Between a robot's base and its link arm turns this body. Datum: the vertical axis and the floor, the robot facing −x. Below, at height 266 mm, it sits on a reducer flange with a 410 mm spigot and 24 M16 on a 441 mm circle. An upright motor, 192 mm square, fills heights 370 to 640 on the axis and must come out in place. The shoulder axis runs along y at x = −350, height 750. Its reducer seats at y = −46, with a 335 mm spigot and 18 M16 on 366 mm, and its motor points toward −y. That joint brings up to 16 kN m. A counterbalancer pulls with 24 kN on a 50 mm pin at x = 464, height 600, from a face at y = 225. A 50 mm stop striker at y = −480, its 54 mm shank shrunk in from above, takes 64 kN sideways, below height 307. At either end of its range the link arm strikes a 50 mm buffer on an M10 stud, 262 mm from the shoulder axis at y = 72. A cable conduit NW 29 passes up through the body at x = 233, y = 233. 400 a year.

The shoulder stands out to the front and the counterbalancer pulls at the tail, so the body has to be stiff between them and still hold two motors. A closed, hollow hood does that: ductile iron, sand-cast, with 13 mm walls. A welded box would need many plates and leave seams in the load path.

A bulkhead 34 mm thick backs the shoulder reducer and is tapped right through for its M16 screws. The shoulder motor sits in a window in the flank. The upright one stands in a well 320 mm wide, with a door at its top for taking it out. A 14 mm web lies at the height of the rear pin and carries its pull into the hood.

The striker sits in a wide ear, 30 mm thick, that runs in under the flank. Both reducer seats and the pin's face are milled, which keeps the axes true to each other.

The part in build123d (millimetres):

```python
"""Rotating column."""

import math
from functools import cache
from typing import NamedTuple
from build123d import *

SHOULDER_OUT, SHOULDER_UP = 350, 750
STOCK = 3  # on machined faces of castings
LEAD_IN = 0.5
SPOT_DEPTH = 2
FINE_PITCH = 1.5  # for holes marked fine; this part has none
PITCH = {3: 0.5, 4: 0.7, 5: 0.8, 6: 1, 8: 1.25, 10: 1.5, 12: 1.75, 16: 2, 20: 2.5, 24: 3}
CLEARANCE = {3: 3.4, 4: 4.5, 5: 5.5, 6: 6.6, 8: 9, 10: 11, 12: 13.5, 16: 17.5, 24: 26}
BUFFER, BUFFER_STUD, LUG_DRAFT = (50, 36), (10, 16), 1.5  # end buffers of A2, squeezed between cast lugs; the lugs' draft


class Reducer(NamedTuple):
    """Lengths run from the output face toward the input. Carrier screws stand in three groups, between the cranks: rings of (circle, count, step)."""

    outside: float
    spigot: float
    carrier: float
    flange_from: float
    flange_to: float
    length: float
    case_screw: int
    case_circle: float
    case_count: int
    carrier_screw: int
    carrier_rings: tuple
    sun: float
    case_sunk: float = 0


BASE_REDUCER = Reducer(470, 410, 350, 60, 96, 200, 16, 441, 24, 16, ((310, 6, 13), (250, 2, 18)), 44)  # A1
MAIN_REDUCER = Reducer(395, 335, 290, 60, 96, 200, 16, 366, 18, 16, ((250, 5, 15), (190, 2, 22)), 44)  # A2
A1_FACE = 170
DRAIN = 8
A1_GAUGE = (404, 28.5)
STOP_RADIUS = 480
STRIKER_SEAT = 54
STRIKER_EAR = (46, 350, 165)
HOLDER_SCREWS = 70
HOLDER_PAD = 92
EARTH_SPOT = (26, -29)
A2_FACE = 50
A1_SEAT, A2_SEAT = A1_FACE + BASE_REDUCER.flange_to, A2_FACE - MAIN_REDUCER.flange_to
COLUMN_WALL, COLUMN_BACK, BULKHEAD = 13, 35, 34
PLATE_TOP, PLATE_UNDER = 337, 307  # top and underside of the pads and the striker's ear
COLUMN_PLATE = [(0, A1_SEAT - STOCK), (238, A1_SEAT - STOCK), (240, 310, 10), (425, 315, 4), (425, 330, 4), (0, 339)]
HOOD = [(-352, 270, -195, 280), (-372, 385, -243, 385), (-440, 485, -335, 488), (-535, 575, -450, 572), (-590, 665, -518, 655),
        (-603, 765, -543, 760), (-565, 885, -512, 872), (-470, 973, -440, 935), (-350, 1002, -345, 953), (-215, 980, -235, 935),
        (-90, 918, -130, 878), (30, 838, -15, 802), (170, 775, 110, 748), (320, 722, 215, 700), (440, 680, 290, 650),
        (480, 592, 305, 570), (488, 460, 290, 455), (478, 330, 262, 345), (400, 220, 200, 255), (50, 190, 20, 230), (-250, 205, -130, 240)]
HOOD_FLANK, HOOD_LEAN, HOOD_FULLNESS = 362, 12, 2.6
WINDOW = [(-521, 760), (-494, 859), (-425, 916), (-343, 930), (-256, 913), (-177, 862), (-122, 778), (-97, 684), (-122, 612),
          (-200, 579), (-330, 576), (-430, 600), (-495, 664)]
WELL_AT, WELL_RADIUS, WELL_TOP, WELL_DOOR = 25, 160, 640, (254, 160)  # the A1 motor lifts out through them
TAIL_WEB = (240, 14)  # from, thickness; it takes the counterbalancer's pull
FLANK_RIBS, FLANK_RIB = (-38, 108), (118, 340, 56)  # fork-lift pads: x; from, to and width up the flank
FLANK_RELIEF, FLANK_SPOTS = 8, {16: 30, 8: 18}  # height of the pads; spot faces, by the thread
FLANK_BAR, FLANK_PAD, FLANK_PLUGS_AT, FLANK_SCREW_AT = (20, 34, 470, 44), (240, 46, 62, 80), 298, (243, 238)
TAIL_CAP_AT = (392, -331, 425)
TAIL_LOBE, TAIL_LOBE_DEPTH = [((0, 0), 47), ((-32, 195), 42)], (13, 200)  # its two ends, and its face and root, from the tail cap
A2_BUFFER_RADIUS = 262
A2_BUFFER_Y = 72
A2_STOP_ANGLES = (159, -47)
A2_ABUTMENT = 27
A2_GAUGE_ANGLE, A2_GAUGE_Y = 215, 64
CLIP_RADIUS = 268
CLIPS = [(50, -70), (-70, -150), (-112, 170)]
CABLE_RADIUS, SLOT_ANGLE, SLOT_WIDTH, SLOT_LENGTH = 330, 45, 60, 130
SLOT_COVER, SLOT_COVER_RADIUS = (110, 36, 6), 392
BALANCER_PIVOT = (464, 600)
BALANCER_Y = 252
PIN_SPOT = 100
EYE_WIDTH = 46
BUSH_COLLAR = 4
PIN = 50
PIN_SUNK = 36
X, Y, Z = Vector(1, 0, 0), Vector(0, 1, 0), Vector(0, 0, 1)


def polar(radius, angle):
    return radius * math.cos(math.radians(angle)), radius * math.sin(math.radians(angle))


PIN_FACE = BALANCER_Y - EYE_WIDTH / 2 - BUSH_COLLAR


def facing(way, x=0, y=0, z=0):
    """A plane at a point that looks one way."""
    return Plane((x, y, z), Y if abs(way.X) > 0.5 else X - way * way.X, way)


def ring(circle, count, start=0):
    return [polar(circle / 2, start + k * 360 / count) for k in range(count)]


def pair(apart):
    return [(-apart / 2, 0), (apart / 2, 0)]


def case_spots(unit):
    return ring(unit.case_circle, unit.case_count, 180 / unit.case_count)


def turned(profile, at=Plane.XY, mode=Mode.ADD):
    """Revolves corners (r, z) or (r, z, fillet) about the plane's normal."""
    with BuildSketch(Plane(at.origin, at.x_dir, -at.y_dir)) as half:
        Polygon(*[p[:2] for p in profile], align=None)
        for r, z, radius in (p for p in profile if len(p) == 3):
            fillet(half.vertices().sort_by_distance((r, z, 0))[0], radius)
    revolve(half.sketch, Axis(at.origin, at.z_dir), mode=mode)


def sleeve(bore, outside, start, end, at=Plane.XY, mode=Mode.ADD):
    turned([(bore / 2, start), (outside / 2, start), (outside / 2, end), (bore / 2, end)], at, mode)


def boss(at, d, height, draft=3, stock=STOCK, mode=Mode.ADD):
    """A cast boss under a machined face."""
    turned([(0, stock), (d / 2, stock), (d / 2 + height * math.tan(math.radians(draft)), -height), (0, -height)], at, mode)


def core_bar(at, d, start, end):
    """A round core, pointed so that its prints draw."""
    turned([(0, start - d / 30), (d / 2, start), (d / 2, end), (0, end + d / 30)], at)


def wrapped(circles):
    """The outline round circles (centre, radius), taken anticlockwise. One with a negative radius presses in from outside."""
    points = []
    for (a, ra), (b, rb) in zip(circles, circles[1:] + circles[:1]):
        out = (b - a).normalized().rotate(Axis.Z, -math.degrees(math.acos((ra - rb) / (b - a).length)))
        points += [a + out * ra, b + out * rb]
    with BuildSketch() as outline:
        with BuildLine():
            for k in range(0, len(points), 2):
                side = Line(points[k], points[k + 1])
                TangentArc(points[k + 1], points[(k + 2) % len(points)], tangent=side % 1)
        make_face()
    return outline.sketch


class Lug(NamedTuple):
    """A cast sector about a plane's normal, drawn that way. Its flanks stand back from the two angles."""

    at: Plane
    radii: tuple
    angles: tuple
    below: float
    above: float
    back: float = 0

    def flank(self, k, radius):
        way = 1 if self.angles[k] > self.angles[1 - k] else -1
        return Plane(self.at.location * Rot(Z=self.angles[k]) * Pos(radius, -way * self.back) * Rot(X=way * (LUG_DRAFT - 90)))

    @property
    def rim(self):
        reach, _ = polar(self.radii[1], (self.angles[1] - self.angles[0]) / 2)
        return Plane(self.at.location * Rot(Z=sum(self.angles) / 2) * Pos(X=reach) * Rot(Y=90 - LUG_DRAFT))

    @property
    def middle(self):
        return self.at.from_local_coords(polar(sum(self.radii) / 2, sum(self.angles) / 2))

    def cast(self):
        outline = Wire.make_polygon([self.flank(k, self.radii[j]).origin for k, j in ((0, 0), (0, 1), (1, 1), (1, 0))])
        slope = math.tan(math.radians(LUG_DRAFT))
        add(Solid.make_loft([Pos(self.at.z_dir * z) * outline.offset_2d(-slope * z, Kind.INTERSECTION) for z in (-self.below, self.above)], ruled=True))


class Bore(NamedTuple):
    """A round face or seat, milled down to its plane. core: the opening that is there before; island: a spigot that stays."""

    name: str
    at: Plane
    d: float
    height: float
    core: float = 0
    fit: bool = False
    island: float = 0

    def cut(self):
        r, inner, top = self.d / 2, self.island / 2, self.height
        mouth = [(r, top - LEAD_IN), (r + 2 * LEAD_IN, top + LEAD_IN), (inner, top + LEAD_IN)] if self.fit else [(r, top), (inner, top)]
        turned([(inner, 0), (r, 0), *mouth], self.at, Mode.SUBTRACT)


class Slot(NamedTuple):
    """A round-ended pocket along its plane's x, milled down to that plane."""

    name: str
    at: Plane
    centres: float
    d: float
    height: float

    def cut(self):
        with BuildSketch(self.at) as outline:
            SlotCenterToCenter(self.centres, self.d)
        extrude(outline.sketch, self.height, mode=Mode.SUBTRACT)


class Holes(NamedTuple):
    """Holes into a plane: "drill", "tap" or "ream". seat: (diameter, height) of a counterbore or spot face above the plane."""

    name: str
    at: Plane
    spots: list
    d: float
    depth: float
    kind: str = "drill"
    through: bool = False
    seat: tuple = ()
    fine: bool = False

    @property
    def pitch(self):
        return FINE_PITCH if self.fine else PITCH[self.d]

    @property
    def drill(self):
        return {"drill": self.d, "ream": self.d - 0.3}.get(self.kind) or self.d - self.pitch

    @property
    def drill_depth(self):
        return self.depth + (0 if self.through else 3 * self.pitch if self.kind == "tap" else 1.5 * (self.kind == "ream"))

    def cut(self):
        r, core, top = self.d / 2, self.drill / 2, self.seat or (self.d, 0.5)
        point = 0 if self.through else core * math.tan(math.radians(20))
        profile = [(0, top[1]), (top[0] / 2, top[1]), (top[0] / 2, 0), (r, 0), (r, -self.depth)]
        profile += [] if self.drill_depth == self.depth else [(core, -self.depth), (core, -self.drill_depth)]
        with BuildPart() as tool:
            turned([*dict.fromkeys(profile), (0, -self.drill_depth - point)])
        add([place * tool.part.solid() for place in self.places()], mode=Mode.SUBTRACT)

    def places(self, frame=Location(), above=0):
        return [frame * self.at.location * Pos(u, v, above) for u, v in self.spots]

    def threads(self):
        ends = zip(self.places(), self.places(above=-self.depth)) if self.kind == "tap" else ()
        return [{"male": False, "d": self.d, "pitch": self.pitch, "from": a.position, "to": b.position} for a, b in ends]


CENTRE = [(0, 0)]


def tapped(name, at, spots, d, depth, **more):
    return Holes(name, at, spots, d, depth, "tap", **more)


def named(*cuts):
    return {cut.name: cut for cut in cuts}


def machine(cuts):
    for cut in cuts.values():
        cut.cut()


def holder_seat(name, at):
    return tapped(name, at, pair(HOLDER_SCREWS), 6, 14)


def earthed_holder_seat(name, at):
    return holder_seat(name, at), tapped("earth", at, [EARTH_SPOT], 6, 11)


def buffer_seat(name, at):
    return tapped(name, at, CENTRE, BUFFER_STUD[0], BUFFER_STUD[1] + 3)


def cartridge_seat(axis, at, wall, **more):
    return tapped(f"{axis} cartridge", at, CENTRE, 8, wall, through=True, **more)


def round_a1(radius, angle, z, way=Z):
    """A level plane whose x points away from A1."""
    return Plane((*polar(radius, angle), z), (*polar(1, angle), 0), way)


FLANK = Plane((0, -HOOD_FLANK, PLATE_TOP), X, (0, *polar(1, 180 - HOOD_LEAN)))
SLOT_AT = round_a1(CABLE_RADIUS, SLOT_ANGLE, PLATE_TOP + 1, -Z)
SLOT_COVER_AT = Plane(round_a1(SLOT_COVER_RADIUS, SLOT_ANGLE, PLATE_TOP).location * Rot(Z=90))


def on_a2(y):
    return facing(Y, -SHOULDER_OUT, y, SHOULDER_UP)


def pin_seat(face):
    floor = face.at.offset(-PIN_SUNK)
    return face, Bore("pin seat", floor, PIN, PIN_SUNK, fit=True), tapped("pin screw", floor, CENTRE, 12, 25)


A2_ABUTMENTS = [Lug(on_a2(A2_BUFFER_Y), (A2_BUFFER_RADIUS - 36, A2_BUFFER_RADIUS + 25), (-angle, -angle - side * A2_ABUTMENT), A2_BUFFER_Y, BUFFER[0] / 2 + 1, BUFFER[1])
                for angle, side in zip(A2_STOP_ANGLES, (1, -1))]
A2_GAUGE_LUG = Lug(on_a2(A2_GAUGE_Y), (228, 249), (-A2_GAUGE_ANGLE - 4, 4 - A2_GAUGE_ANGLE), A2_GAUGE_Y, 14)
CLIPS_AT = [Pos(*polar(CLIP_RADIUS, angle), PLATE_TOP + 3) * Rot(Z=heading - 90) for angle, heading in CLIPS]
COLUMN_CUTS = named(
    Holes("clamp holes", facing(Z, z=PLATE_TOP), [polar(390, angle) for angle in (12, 24, 70, 85, 98, 120, 133, 146)], DRAIN, 25, through=True),
    Bore("A1 seat", facing(-Z, z=A1_SEAT), BASE_REDUCER.outside + 14, STOCK + 1, core=BASE_REDUCER.spigot - 15),
    Bore("A1 bore", facing(-Z, z=A1_SEAT + 76), BASE_REDUCER.spigot, 76, core=BASE_REDUCER.spigot - 2 * STOCK, fit=True),
    tapped("A1 screws", facing(-Z, z=A1_SEAT), case_spots(BASE_REDUCER), 16, 28),
    Bore("striker seat", facing(-Z, 0, -STOP_RADIUS, PLATE_TOP + 1), STRIKER_SEAT, PLATE_TOP + 1 - PLATE_UNDER, fit=True),
    holder_seat("lower holder", round_a1(CABLE_RADIUS, SLOT_ANGLE - 32, PLATE_UNDER, -Z)),
    Holes("clip screws", facing(-Z, z=PLATE_TOP - 17), [polar(CLIP_RADIUS, -angle) for angle, _ in CLIPS], CLEARANCE[8], 20, through=True, seat=(24, 11)),
    Slot("cable slot", Plane(SLOT_AT.location * Rot(Z=90)), SLOT_LENGTH, SLOT_WIDTH, 28),
    Slot("slot mouth", Plane(SLOT_AT.location * Pos(X=50)), 100, SLOT_WIDTH - 10, 28),
    tapped("cover screws", SLOT_COVER_AT, pair(SLOT_COVER[0]), 8, 25, through=True),
    *earthed_holder_seat("upper holder", round_a1(CABLE_RADIUS, SLOT_ANGLE + 32, PLATE_TOP)),
    cartridge_seat("A1", round_a1(*A1_GAUGE, PLATE_TOP), 23),
    cartridge_seat("A2", A2_GAUGE_LUG.rim, 17),
    Bore("A2 seat", on_a2(A2_SEAT), 404, STOCK + 1, core=320),
    Bore("A2 bore", on_a2(A2_SEAT - BULKHEAD - 2), MAIN_REDUCER.spigot, BULKHEAD + 2, core=MAIN_REDUCER.spigot - 2 * STOCK, fit=True),
    tapped("A2 screws", on_a2(A2_SEAT), case_spots(MAIN_REDUCER), 16, BULKHEAD, through=True),
    *[buffer_seat(f"buffer {k}", lug.flank(0, A2_BUFFER_RADIUS)) for k, lug in enumerate(A2_ABUTMENTS)],
    *pin_seat(Bore("pin face", facing(Y, BALANCER_PIVOT[0], PIN_FACE, BALANCER_PIVOT[1]), PIN_SPOT, STOCK + 1)),
    tapped("tail screw", facing(-Y, *TAIL_CAP_AT), CENTRE, 8, 18),
    tapped("flank bolts", FLANK.offset(FLANK_RELIEF - SPOT_DEPTH), [*((x, FLANK_RIB[0]) for x in FLANK_RIBS), (228, FLANK_BAR[1])], 16, 22, through=True,
           seat=(FLANK_SPOTS[16], SPOT_DEPTH + 1)),
    tapped("flank plugs", FLANK.offset(FLANK_RELIEF), [(x, FLANK_PLUGS_AT) for x in FLANK_RIBS], 16, 22, through=True),
    tapped("flank screw", FLANK.offset(-SPOT_DEPTH), [FLANK_SCREW_AT], 8, COLUMN_WALL, through=True, seat=(FLANK_SPOTS[8], SPOT_DEPTH + 1)),
)


def hood(wall=0):
    """Lofted from the far wall over the parting to the leaning flank."""
    def inset(points):
        ways = [(b - a).normalized() for a, b in zip(points[-1:] + points, points[1:] + points[:1])]
        return [p + Y.cross(way) * wall for p, way in zip(points, ways)]

    def level(share, depth, y=0):
        points = [a + (b - a) * share for a, b in zip(rim, flank)]
        lean = math.tan(math.radians(HOOD_LEAN))
        points = [p + Y * (y - depth * (HOOD_FLANK - wall - lean * (p.Z - PLATE_TOP))) for p in points]
        return Wire([Edge.make_spline(points, periodic=True, parameters=list(range(len(points) + 1)))])

    rim, flank = (inset([Vector(row[k], 0, row[k + 1]) for row in HOOD]) for k in (0, 2))
    depths = (0.12, 0.3, 0.48, 0.64, 0.78, 0.89, 0.96, 1)
    shares = [0.22 * d + 0.78 * (1 - (1 - (0.985 * d) ** HOOD_FULLNESS) ** (1 / HOOD_FULLNESS)) for d in depths]
    front = Solid.make_loft([level(0, 0, COLUMN_BACK - wall if wall else 0), *(level(s / shares[-1], d) for s, d in zip(shares, depths))])
    return front if wall else front.fuse(Solid.make_loft([level(0, 0), level(0.03, 0, COLUMN_BACK)], ruled=True))


def tail_lobe(wall=0):
    face, root = TAIL_LOBE_DEPTH
    with BuildPart() as lobe:
        with BuildSketch(COLUMN_CUTS["tail screw"].at.offset(-root)):
            add(wrapped([(Vector(centre), radius + COLUMN_WALL - wall) for centre, radius in TAIL_LOBE]))
        extrude(amount=root - face - wall, taper=4)
        fillet(lobe.faces().sort_by(Axis.Y)[0].edges(), 14)
    return lobe.part


@cache
def column_skin():
    with BuildPart() as skin:
        add(hood())
        split(bisect_by=Plane((0, 0, 318), X, (0, *polar(1, 88.8))))
        turned(COLUMN_PLATE)
        # The ear for the striker of A1's end stop runs in under the hood's flank
        tip, root, half = STRIKER_EAR
        with BuildSketch(Plane.XY.offset(PLATE_UNDER)):
            add(wrapped([(Vector(0, -STOP_RADIUS), tip), (Vector(half, -root), tip), (Vector(-half, -root), tip)]))
        extrude(amount=PLATE_TOP - PLATE_UNDER)
        turned([(0, STOCK - PIN_SUNK), (19, STOCK - PIN_SUNK, 4), (22, STOCK), (38, STOCK), (54, -PIN_FACE), (32, -PIN_FACE - 40, 12), (0, -PIN_FACE - 44)],
               COLUMN_CUTS["pin face"].at)
        boss(COLUMN_CUTS["tail screw"].at, 104, 200, draft=2, stock=0)
        add(tail_lobe())
        for at in (COLUMN_CUTS["A1 cartridge"].at, Plane(CLIPS_AT[0])):
            boss(at, 28, 12, stock=0)
        for name in ("lower holder", "upper holder"):
            boss(COLUMN_CUTS[name].at, HOLDER_PAD, 12, stock=0)
        for place in COLUMN_CUTS["cover screws"].places():
            boss(Plane(place), SLOT_COVER[1], 12, stock=0)
        for lug in (*A2_ABUTMENTS, A2_GAUGE_LUG):
            lug.cast()
        # The front abutment runs on round the hood's rim.
        root = [A2_ABUTMENTS[0].flank(k, A2_ABUTMENTS[0].radii[j]).origin - Y * A2_BUFFER_Y for k, j in ((0, 0), (0, 1), (1, 1), (1, 0))]
        extrude(Face(Wire.make_polygon(root)), 60, dir=-Y, taper=14)
        with BuildSketch(FLANK.offset(-4)):
            with Locations(*[(x, (FLANK_RIB[0] + FLANK_RIB[1]) / 2 - 12) for x in FLANK_RIBS]):
                SlotCenterToCenter(FLANK_RIB[1] - FLANK_RIB[0] - 24, FLANK_RIB[2], rotation=90)
            for x, y, *size in (FLANK_BAR, FLANK_PAD):
                with Locations((x, y)):
                    RectangleRounded(*size, 12)
        extrude(amount=FLANK_RELIEF + 4, taper=20)
    return skin.part


@cache
def column_room():
    def window(y, size):
        middle = Vector(-310, y, 740)
        return Wire([Edge.make_spline([middle + (Vector(x, y, z) - middle) * size for x, z in WINDOW], periodic=True)])

    with BuildPart() as room:
        add(hood(COLUMN_WALL))
        add(tail_lobe(COLUMN_WALL + 2))
        split(bisect_by=Plane.XY.offset(PLATE_TOP + 3))
        sleeve(0, 504, -BULKHEAD, 200, on_a2(A2_SEAT), Mode.SUBTRACT)
        u, v = polar(A2_BUFFER_RADIUS, A2_STOP_ANGLES[1] - A2_ABUTMENT / 2)
        sleeve(0, 64, -20, COLUMN_BACK, facing(Y, u - SHOULDER_OUT, 0, v + SHOULDER_UP), Mode.SUBTRACT)
        with Locations((TAIL_WEB[0], 0, BALANCER_PIVOT[1])):
            Box(300, 2 * HOOD_FLANK, TAIL_WEB[1], align=(Align.MIN, Align.CENTER, Align.CENTER), mode=Mode.SUBTRACT)
        add(Solid.make_loft([window(-190, 1.015), window(-390, 0.98)]))
        turned([(0, -60), (164.5, -60), (164.5, STOCK), (228, STOCK, 10), (234, 150), (0, 150)], on_a2(A2_SEAT))
        turned([(0, -76), (22, -76, 10), (30, 6 - PIN_FACE, 8), (0, 6 - PIN_FACE)], COLUMN_CUTS["pin face"].at)
        core_bar(Plane.XY, BASE_REDUCER.spigot - 2 * STOCK, 200, 345)
        sleeve(0, BASE_REDUCER.spigot + 11, PLATE_TOP + 4, 380)
        core_bar(facing(Z, WELL_AT, COLUMN_BACK), 2 * WELL_RADIUS, 372, WELL_TOP)
        with BuildSketch(facing(Y, WELL_AT, 0, WELL_TOP)):
            RectangleRounded(*WELL_DOOR, 30)
        extrude(amount=80, taper=1.5)
    return room.part


skin = column_skin()
room = column_room()
cuts = COLUMN_CUTS
broken = ()

with BuildPart() as piece:
    add(skin)
    add(room, mode=Mode.SUBTRACT)
    machine(cuts)
    for rim in broken:
        rim.cut(piece.part)

result = piece.part
```
